Gearcase of a steered drive wheel, hanging from a turning plate. Datum: its top face (z = 0) and the steering axis; x runs along the wheel's axis.
- Plate: ten M8 and two 5 mm dowels, within a 176 circle. Oil filler and breather at x = −59, y = ±17.
- Input bearing 16002 (32 x 8), underside at z = −38.5.
- Upright shaft at x = 65: two 42 mm cups, backs at z = −45.5 and −73.3. Its 109 mm gear spans z = −15.5 to −29.5, beneath four of the M8.
- Wheel axis at z = −164: 80 mm cup from x = 8.75 to 24.75, 72 mm cup from 30.75 to 45.75, 80 x 8 seal outside them. A 137.4 mm crown gear reaches x = 89, the end of its shaft x = 101.
- Wheel hub: 140 flange, its back at x = 5, with a 95 recess to x = −5.5 round the case's nose.
- Cover: 143 spigot, six M5 on 156.
- Keep clear of the wheel: 230 outside, hollow 160, x = −42.5 to 32.5.
- Loads: 9.8 kN up at x = −5; 5.8 kN sideways at the floor, z = −279.
- Holds oil. No back-boring in the shop. 2,000 a year.

The load comes up beside the case, so its leg bends. Ductile iron has the strength, and a cored sand casting gives the hollow L in one piece. Walls are about 7 in the leg and 11 to 14 round the drum, with 1 to 2 degrees of draft.

The parts over and beside the wheel leave 5 mm of air; inside it, the gussets pass the hollow's edge at 4 mm. Six gussets stiffen the neck, and two ribs tie the drum to the band at the top.

Four plate screws stand over the large gear, so a 12 mm roof takes their threads. These holes go through into the oil room, so the four screws need sealing thread locker. The gear enters through a 112 hatch beside the shaft and slides under it.

The upright shaft's cup seats face away from each other, with a 36.5 throat between. Without back-boring they are ground in line. The core leaves 5.2 mm a side in the lower seat, too much to grind, so it is first milled to within 0.2 mm by a T-slot cutter let down through the throat. Wheel seal and outer cup share one bore; the inner cup sits behind a stepped shoulder that leaves room for the cages.

The drain lies on the upright shaft's axis, so a straight ram can pass through it to press the lower cup. Drain and level plugs sit in recesses about 4.5 deep, so they don't stand out.

The model, in build123d:

```python
"""Housing."""

import functools
from math import cos, hypot, pi, radians, sin, tan
from build123d import *

wheel_z = -164
shaft_x = 65  # steering axis to pinion shaft
lead_in = 0.5
edge_break = 0.4  # on the cut edges and mouths that a hand meets
seat_tight = 0.02
sliding = 0.01  # play on the diameter of rings that are pushed home by hand
draft = 1
screw_circle, screw_angles, inner_screw = 176, (90, 120), (-43.5, 34)
leg_screw_angles = (14, 27)


def both_sides(angles, *more):
    places = [*((screw_circle / 2 * cos(radians(a)), screw_circle / 2 * sin(radians(a))) for a in angles), *more]
    return [(x, side * y) for side in (1, -1) for x, y in places]


plate_screws, leg_screws = both_sides(screw_angles, inner_screw), both_sides(leg_screw_angles)
plate_thread = 8
oil_ports = [(-59, 17), (-59, -17)]
oil_thread = 10
dowels, dowel_d, dowel_l, dowel_in, dowel_tight = [(-55.5, 0), (56, -66)], 5, 10, 5, 0.02  # the second is a diamond pin
parting_x, top_stock, seat_stock, wall, blend, top_chamfer = 64, 5, 2.5, 7, 3, 1
leg_half, leg_back, leg_front, leg_edge, cheek = 83.2, 57, 83, 110, 8
band_r, band_z, shoulder_x, shoulder_z = 143, -33, 115, -59
cone_top, cone_foot = (136, -36), (80, -98)
rib_y, rib_t, rib_top, rib_foot = 26, 8, (139, -30), (114, -90)
drum_r, drum_back = 83.5, 40
drum_room, drum_floor, drum_bore, drum_bore_x = 72, 46, 69.75, 68  # cored behind, milled round the crown gear
neck_r, neck_x = 53.5, 6.5
neck_edge_r = neck_r + 0.1  # the chamfer on the neck's face runs out here, short of the gussets
nose_r, nose_x = 45.5, -4
gusset_count, gusset_t = 6, 6
bowl_x, bowl_r, bowl_z, bowl_round = 26, 68, -43, 23
keel_r, keel_h = 26, 1.5  # thickens the floor under the lower input bearing
flange_z, flange_slope, flange_half = -12.5, 1.5, 100
flange_outline = [(parting_x + 5, 70), (parting_x + 5, flange_half), (-11, flange_half - 1.5), (-12.5, 87), (-50, 86), (-74, 28)]
roof_z, chamber_x, chamber_r, chamber_z, chamber_round = -12, 28.5, 58.5, -35, 10
hatch_x, hatch_r, hatch_z, keyhole_r = 23.5, 56, -30, 22  # milled ways in for the helical gear and for the upper pinion bearing
tube_r, tube_top, tube_throat, cup_lead = 27.5, -33, 36.5, 3
channel_r, channel_z = 23, -122  # the lower pinion bearing's way up the drum's floor
input_boss_r, input_boss_top, input_relief = 21, -30.5, 0.5
gallery_w, gallery_h, gallery_x = 14, 4, -18.5  # from filler and breather to the gear chamber
drain_seat, plug_recess_d, plug_sunk = 79, 18, 4.5  # the drain lies on the pinion's axis: a straight ram passes it to press the lower cup
plug_chamfer_z = plug_sunk - 2 * edge_break  # over the seat; low enough to go all round the curved and drafted skin
level_x, level_z = 92, -22  # filled through and up to this plug with 1.2 litres, the helical pair dips 3 mm into the oil
drain_plane = Plane((shaft_x, 0, wheel_z - drain_seat), (1, 0, 0), (0, 0, -1))
level_plane = Plane((level_x, leg_half - plug_sunk - 0.5, level_z), (1, 0, 0), (0, 1, 0))
cover_x = 104
cover_lean = 10
cover_circle = 156
cover_count = 6
cover_thread = 5
seat_edge_from, seat_edge_clear = 113, 0.5  # the seat's edge is broken from rib to rib, round the drum's bottom; the cut runs out so far beyond it
cover_depth = 9.5
register_d = 143
register_depth = 2.5
gland_w = 2.1
gland_h = 1.15
cover_plane = Plane((cover_x, 0, wheel_z), (0, 1, 0), (cos(radians(cover_lean)), 0, -sin(radians(cover_lean))))
wheel_plane = Plane((0, 0, wheel_z), (0, 0, 1), (1, 0, 0))
bearing_32004, bearing_30208, bearing_30207 = (20, 42, 15, 15, 12, 25, 36), (40, 80, 19.75, 18, 16, 49, 69), (35, 72, 18.25, 17, 15, 44, 62)
cage_room = 3
pinion_seat, outer_seat, inner_seat = (size[1] - seat_tight for size in (bearing_32004, bearing_30208, bearing_30207))  # N7
shim_t = 0.5  # shims are chosen in assembly for pinion depth and backlash, the spacers by their length for preload
gear_hub_bottom = -30.5
bearing_16002 = (15, 32, 8)
lower_input_z = input_boss_top - bearing_16002[2]
bevel_module = 3.35
crown_teeth = 41
heel = bevel_module * crown_teeth / 2
bevel_neck_w = 3.5
collar_w = 3.5
collar_top = wheel_z + heel + bevel_neck_w + collar_w
lower_cone_z, upper_cone_z = collar_top, gear_hub_bottom  # the cones' back faces
lower_cup_z, upper_cup_z = lower_cone_z + bearing_32004[2], upper_cone_z - bearing_32004[2]
lower_cup_mouth, lower_shoulder_z = lower_cup_z - bearing_32004[4] - lead_in, lower_cup_z + shim_t
hub_back = 5
outer_cone_x = hub_back  # the cone's back face
outer_cup_x = outer_cone_x + bearing_30208[2]
inner_cup_x = outer_cup_x + 2 * cage_room
outer_throat, inner_throat = 70, 64  # the shoulder between the cups is stepped for their cages


def polar(radius, angle):
    return radius * cos(angle), radius * sin(angle)


def half_section(points, rounds=()):
    """The half section of a turned piece from (radius, z) corners; rounds: (radius, z, fillet radius)."""
    with BuildSketch(Plane.XZ) as section:
        Polygon(*points, align=None)
        for r, z, radius in rounds:
            fillet(section.vertices().sort_by_distance((r, z, 0))[0], radius)
    return section.sketch


def round_bar(radius, start, end, plane=Plane.XY, at=(0, 0), end_radius=None):
    """A cylinder or cone along the plane's normal."""
    base = Plane(plane.from_local_coords((*at, start)), plane.x_dir, plane.z_dir)
    return Solid.make_cone(radius, end_radius, end - start, base) if end_radius else Solid.make_cylinder(radius, end - start, base)


def countersink(d, start, plane):
    """A 90 degree cone that opens from a hole's wall along the plane's normal."""
    return round_bar(d / 2, start, start + 2, plane, end_radius=d / 2 + 2)


def slope(length, angle=draft):
    return length * tan(radians(angle))


def between_cheeks(half):
    """All that lies between the leg's two sides, which lean in from the parting."""
    with BuildPart() as slab:
        with BuildSketch():
            side = [(leg_back, half - slope(parting_x - leg_back)), (parting_x, half), (band_r + 5, half - slope(band_r + 5 - parting_x))]
            Polygon(*[(x, -y) for x, y in side], *side[::-1], align=None)
        extrude(amount=-2 * wheel_z, both=True)
    return slab.part


def leg_body():
    """Web and cheeks, with the band and its cone on top."""
    with BuildPart() as head:
        revolve(half_section([(0, cone_foot[1]), cone_foot, cone_top, (band_r, band_z), (band_r, top_stock), (0, top_stock)], [(band_r, band_z, 2), (*cone_top, 6)]))
        add(between_cheeks(leg_half), mode=Mode.INTERSECT)
        fillet(head.edges().filter_by(Axis.Z).filter_by_position(Axis.X, leg_edge, band_r), blend)
    with BuildPart() as leg:
        with BuildSketch(Plane.XZ) as side:
            Polygon((leg_back, wheel_z), (leg_edge - 8, wheel_z), (leg_edge, wheel_z + 40), (leg_edge, shoulder_z), (shoulder_x, band_z + 3), (leg_back, band_z + 3), align=None)
            fillet(side.vertices().filter_by_position(Axis.X, leg_edge - 0.1, leg_edge + 0.1), 40)
        extrude(amount=drum_r + 5, both=True)
        add(between_cheeks(leg_half), mode=Mode.INTERSECT)
        with BuildSketch():
            root, mouth = leg_half - cheek, leg_half - cheek + slope(band_r - leg_front)
            Polygon((leg_front, -root), (band_r, -mouth), (band_r, mouth), (leg_front, root), align=None)
        extrude(amount=-2 * wheel_z, both=True, mode=Mode.SUBTRACT)
        fillet([edge for edge in leg.edges() if edge.center().X > leg_edge - 6 and edge.bounding_box().size.Z > 1], 2.5)
        fillet(leg.edges().filter_by(Axis.Z).filter_by_position(Axis.X, leg_front - 0.1, leg_front + 0.1), blend)
        add(head.part)
        fillet(leg.edges().filter_by(Axis.Z).group_by(Axis.X)[0], 2.5)
    return leg.part


def leg_rib(side):
    """One of the two ribs between band and drum."""
    with BuildPart() as rib:
        with BuildSketch(Plane.XZ.offset(-side * rib_y)):
            Polygon((shaft_x + 2, rib_foot[1]), rib_foot, rib_top, (shaft_x + 2, rib_top[1]), align=None)
        extrude(amount=rib_t, both=True)
        with BuildSketch(Plane.YZ.offset(parting_x)):
            with Locations((side * rib_y, 0)):
                Rectangle(rib_t + slope(band_r - parting_x), -2 * wheel_z)
        extrude(amount=band_r - parting_x, taper=draft, mode=Mode.INTERSECT)
        fillet(rib.faces().sort_by(Axis.X)[-1].edges().sort_by(SortBy.LENGTH)[-2:], 2)
    return rib.part


def bowl_plan(radius, centre=bowl_x):
    """Round at the motor's end, flaring toward the leg."""
    lean = radians(2 * draft)
    x, y = centre - radius * sin(lean), radius * cos(lean)
    wide = y + (parting_x - x) * tan(lean)
    with BuildSketch() as plan:
        with BuildLine():
            ThreePointArc((x, y), (centre - radius, 0), (x, -y))
            Polyline((x, -y), (parting_x, -wide), (parting_x, wide), (x, y))
        make_face()
    return plan.sketch


def bowl_body():
    """The bowl in which the helical gear is lowered before it slides under the roof."""
    with BuildPart() as bowl:
        extrude(bowl_plan(bowl_r), amount=5 - bowl_z, dir=(0, 0, -1), taper=2 * draft)
        split(bisect_by=Plane((parting_x, 0, bowl_z), z_dir=(slope(1), 0, 1)))
        fillet([edge for edge in bowl.faces().sort_by(Axis.Z)[0].edges() if edge.center().X < parting_x - 5], bowl_round)
    return bowl.part


def keel_body():
    with BuildPart() as keel:
        extrude(Plane.XY.offset(bowl_z + 3) * bowl_plan(keel_r, 0), amount=6, dir=(0, 0, -1), taper=45)
        split(bisect_by=Plane((parting_x, 0, bowl_z - keel_h), z_dir=(slope(1), 0, 1)))
    return keel.part


def flange_body():
    """The flange that the motor plate is screwed to."""
    with BuildPart() as flange:
        with BuildSketch(Plane.XY.offset(top_stock)) as plan:
            Polygon(*[(x, -y) for x, y in flange_outline[::-1]], *flange_outline, align=None)
            for (x, y), radius in zip(flange_outline[1:], (4.9, 6, 5, 10, 10)):
                fillet([v for v in plan.vertices() if hypot(v.X - x, abs(v.Y) - y) < 0.1], radius)
        extrude(amount=flange_z - 2 * top_stock)
        split(bisect_by=Plane((parting_x, 0, flange_z), z_dir=(slope(1, flange_slope), 0, 1)))
        fillet([edge for edge in flange.faces().sort_by(Axis.Z)[0].edges() if edge.center().X < parting_x + 4.9], 2)
    return flange.part


def drum_body():
    """Drum, neck, nose and gussets, with stock on the cover seat, the nose and the neck's face."""
    far = cover_x + 25
    back_r, root_r, nose_end = drum_r - slope(parting_x - drum_back), neck_r + slope(drum_back - neck_x), nose_x - seat_stock
    raw_r, raw_x = nose_r + seat_stock, neck_x - seat_stock
    outline = [(0, nose_end), (raw_r - slope(raw_x - nose_end), nose_end), (raw_r, raw_x), (neck_r, raw_x), (root_r, drum_back), (back_r, drum_back),
               (drum_r, parting_x), (drum_r - slope(far - parting_x), far), (0, far)]
    with BuildPart() as gusset:
        for x, reach, thick in ((drum_back + 2, drum_r - 1.5, gusset_t + slope(drum_back - neck_x)), (neck_x + 0.5, neck_r + 2, gusset_t - slope(drum_back - neck_x))):
            with BuildSketch(Plane.XY.offset(x)):
                with Locations(((nose_r + reach) / 2, 0)):
                    RectangleRounded(reach - nose_r, thick, 1.5)
        loft()
    with BuildPart() as drum:
        revolve(half_section(outline, [(back_r, drum_back, blend), (root_r, drum_back, 5), (raw_r, raw_x, 2)]))
        with PolarLocations(0, gusset_count):
            add(gusset.part)
    with BuildPart() as placed:
        add(wheel_plane * drum.part)
        split(bisect_by=cover_plane.offset(seat_stock), keep=Keep.BOTTOM)
    return placed.part


@functools.cache
def housing_outside():
    """The solid outside of the casting, with its machining stock."""
    with BuildPart() as head:
        add(flange_body())
        add(bowl_body())
        fillet([edge for edge in head.edges(Select.NEW) if edge.center().X < parting_x - 4], blend)
    with BuildPart() as body:
        add(leg_body())
        add(head.part)
        fillet([edge for edge in body.edges(Select.NEW) if edge.center().X < leg_back + 1 and edge.center().Z < -top_stock], blend)
        add(drum_body())
        for side in (1, -1):
            add(leg_rib(side))
            fillet(body.edges(Select.NEW), blend)
        add(keel_body())
        add(round_bar(tube_r, channel_z, tube_top, at=(shaft_x, 0)))
        with BuildSketch(Plane.XZ):  # fills the wedges between cheeks and drum
            Polygon((shaft_x, wheel_z + 29), (leg_edge - 3, wheel_z + 29), (leg_edge - 3, wheel_z + 49), (shaft_x, wheel_z + 49 + slope(leg_edge - shaft_x)), align=None)
        extrude(amount=leg_half - cheek / 2, both=True)
    return body.part


@functools.cache
def housing_room():
    """The cored room: gear chamber, hollow leg, pinion tube, drum and neck."""
    inner_half = leg_half - wall - 0.5
    with BuildPart() as basin:
        extrude(Plane.XY.offset(roof_z) * bowl_plan(chamber_r, chamber_x), amount=roof_z - chamber_z, dir=(0, 0, -1))
        fillet([edge for edge in basin.faces().sort_by(Axis.Z)[0].edges() if edge.center().X < parting_x - 5], chamber_round)
    with BuildPart() as room:
        inset = wall * hypot(cone_top[0] - cone_foot[0], cone_top[1] - cone_foot[1]) / (cone_top[1] - cone_foot[1])
        revolve(half_section([(0, cone_foot[1]), (cone_foot[0] - inset, cone_foot[1]), (cone_top[0] - inset, cone_top[1]), (band_r - wall, band_z + wall), (band_r - wall, roof_z), (0, roof_z)], [(band_r - wall, roof_z, blend)]))
        with Locations((parting_x, 0, roof_z)):
            Box(leg_front - wall - parting_x, 2 * drum_r, roof_z - wheel_z - 35, align=(Align.MIN, Align.CENTER, Align.MAX))
        with Locations((parting_x, 0, 0)):
            Box(band_r, 2 * inner_half, -2 * wheel_z, align=(Align.MIN, Align.CENTER, Align.CENTER), mode=Mode.INTERSECT)
        fillet([edge for face in room.faces().filter_by(Axis.Y) for edge in face.edges()], 2.5)
        add(basin.part)
        add(round_bar(tube_r + 0.5, wheel_z, tube_top, at=(shaft_x, 0)), mode=Mode.SUBTRACT)
        add(round_bar(input_boss_r, bowl_z, input_boss_top + seat_stock), mode=Mode.SUBTRACT)
        add(round_bar(bearing_16002[1] / 2 - seat_stock, lower_input_z + seat_stock, roof_z))  # the input bearing's seat is cored, so that its boss is no thicker than the floor that feeds it
        add(round_bar(plug_recess_d / 2 + 2, -wall, 0, level_plane), mode=Mode.SUBTRACT)
        with BuildSketch(Plane.XY.offset(roof_z - 1)):
            with Locations((hatch_x, 0)):
                Circle(hatch_r - 3)
            with Locations((shaft_x, 0)):
                Circle(keyhole_r - 3)
        extrude(amount=top_stock - roof_z + 1)
        add(round_bar(tube_throat / 2 - seat_stock, wheel_z, roof_z, at=(shaft_x, 0)))
        add(round_bar(channel_r, channel_z, lower_cup_mouth - 2, at=(shaft_x, 0)))
        outer_r, inner_r, throat_r, mouth_r = (d / 2 - seat_stock for d in (bearing_30208[1], bearing_30207[1], inner_throat, 2 * drum_bore))
        bore = [(0, nose_x - seat_stock), (outer_r, nose_x - seat_stock), (outer_r, outer_cup_x - seat_stock), (throat_r, outer_cup_x - seat_stock), (throat_r, inner_cup_x + seat_stock),
                (inner_r, inner_cup_x + seat_stock), (inner_r, drum_floor), (drum_room, drum_floor), (drum_room, drum_bore_x - 1), (mouth_r, drum_bore_x + 5), (mouth_r, cover_x + 20), (0, cover_x + 20)]
        add(wheel_plane * Solid.revolve(half_section(bore, [(drum_room, drum_floor, 5)]).face(), 360, Axis.Z))
    return room.part


def cover_screws():
    return [polar(cover_circle / 2, 2 * pi * k / cover_count) for k in range(cover_count)]


def seat_edge_path(count=12):
    """Points just outside the cover seat, where its plane cuts the drafted drum."""
    points = []
    for angle in (radians(seat_edge_from + (540 - 2 * seat_edge_from) * k / count) for k in range(count + 1)):
        across, up = polar(drum_r - slope(cover_x - parting_x + slope(drum_r * sin(angle), cover_lean)) + seat_edge_clear, angle)
        points.append((across, up / cos(radians(cover_lean))))
    return points


def seat_edge_cut():
    """The vee that breaks the cover seat's edge."""
    path, depth = Edge.make_spline([cover_plane.from_local_coords(point) for point in seat_edge_path()]), edge_break + seat_edge_clear
    with BuildPart() as vee:
        with BuildSketch(Plane(path @ 0, cover_plane.z_dir, path % 0)):
            Polygon((-depth, 0), (depth, -2 * depth), (depth, 2 * depth), align=None)
        sweep(path=path)
    return vee.part


def gallery_ends(port):
    """From an oil port toward the middle of the bowl."""
    return port, (gallery_x, port[1])


with BuildPart() as housing:
    add(housing_outside())
    split(bisect_by=Plane.XY, keep=Keep.BOTTOM)
    chamfer(housing.faces().sort_by(Axis.Z)[-1].outer_wire().edges(), top_chamfer)
    add(housing_room(), mode=Mode.SUBTRACT)
    add(round_bar(hatch_r, hatch_z, 1, at=(hatch_x, 0)), mode=Mode.SUBTRACT)
    add(round_bar(keyhole_r, roof_z - 2, 1, at=(shaft_x, 0)), mode=Mode.SUBTRACT)
    # Seat of the lower input bearing, H7; the floor is relieved under the inner ring
    floor, seat_r, boss = lower_input_z, (bearing_16002[1] + sliding) / 2, input_boss_r + 1
    revolve(half_section([(0, floor - input_relief), (seat_r - 2, floor - input_relief), (seat_r - 2, floor), (seat_r, floor), (seat_r, input_boss_top - lead_in), (seat_r + lead_in, input_boss_top),
                          (boss, input_boss_top), (boss, input_boss_top + 4), (0, input_boss_top + 4)]), mode=Mode.SUBTRACT)
    # Pinion tube: two cup seats, each with a shoulder and a lead-in. The shop cannot back-bore, so they are ground in line
    cup_r, throat_r, mouth = pinion_seat / 2, tube_throat / 2, lower_cup_mouth - cup_lead
    tube = [(0, mouth), (cup_r + slope(cup_lead, 30), mouth), (cup_r, lower_cup_mouth), (cup_r, lower_shoulder_z), (throat_r, lower_shoulder_z), (throat_r, upper_cup_z), (cup_r, upper_cup_z), (cup_r, tube_top - lead_in),
            (cup_r + lead_in + 1, tube_top + 1), (0, tube_top + 1)]
    with Locations((shaft_x, 0)):
        add(Solid.revolve(half_section(tube).face(), 360, Axis.Z), mode=Mode.SUBTRACT)
    # Neck: faced and turned where the hub runs, seal and outer cup in one bore, the inner cup behind the shoulder
    outer_r, inner_r, step = outer_seat / 2, inner_seat / 2, outer_cup_x + cage_room
    neck = [(0, nose_x - 4), (neck_r + 8, nose_x - 4), (neck_r + 8, neck_x + edge_break), (neck_edge_r, neck_x + edge_break), (neck_edge_r - edge_break, neck_x), (nose_r, neck_x),
            (nose_r, nose_x + edge_break), (nose_r - edge_break, nose_x), (outer_r + 1, nose_x), (outer_r, nose_x + 1), (outer_r, outer_cup_x),
            (outer_throat / 2, outer_cup_x), (outer_throat / 2, step), (inner_throat / 2, step), (inner_throat / 2, inner_cup_x), (inner_r, inner_cup_x), (inner_r, drum_floor - 1),
            (inner_r + 2, drum_floor + 1), (0, drum_floor + 1)]
    add(wheel_plane * Solid.revolve(half_section(neck).face(), 360, Axis.Z), mode=Mode.SUBTRACT)
    add(round_bar(drum_bore, drum_bore_x, cover_x + 20, wheel_plane), mode=Mode.SUBTRACT)
    # Cover seat, O-ring gland, register and tapped holes
    add(round_bar(drum_r + 2, 0, 2 * seat_stock, cover_plane), mode=Mode.SUBTRACT)
    add(seat_edge_cut(), mode=Mode.SUBTRACT)
    add(round_bar(register_d / 2 + gland_w, -gland_h, 1, cover_plane), mode=Mode.SUBTRACT)
    add(round_bar(register_d / 2, -register_depth, 1, cover_plane), mode=Mode.SUBTRACT)
    with Locations(cover_plane):
        with Locations(*cover_screws()):
            Hole(cover_thread / 2, cover_depth)
    # Top face: screws, dowels and oil galleries
    with Locations(*plate_screws, *leg_screws):
        Hole(plate_thread / 2, 2 - roof_z)
    with Locations(*dowels):
        Hole((dowel_d - dowel_tight) / 2, dowel_l - dowel_in)
    with BuildSketch():
        for port in oil_ports:
            start, end = gallery_ends(port)
            SlotCenterPoint(((start[0] + end[0]) / 2, port[1]), end, gallery_w)
    extrude(amount=-gallery_h, mode=Mode.SUBTRACT)
    # Drain and oil level: DIN 908 plugs M10 x 1, sunk so that nothing stands out, and reached with motor and wheel on
    for plane in (drain_plane, level_plane):
        add(round_bar(plug_recess_d / 2, 0, plug_sunk + 1, plane), mode=Mode.SUBTRACT)
        add(countersink(plug_recess_d, plug_chamfer_z, plane), mode=Mode.SUBTRACT)
        add(round_bar(oil_thread / 2, -wall - 3, 1, plane), mode=Mode.SUBTRACT)

result = housing.part
```
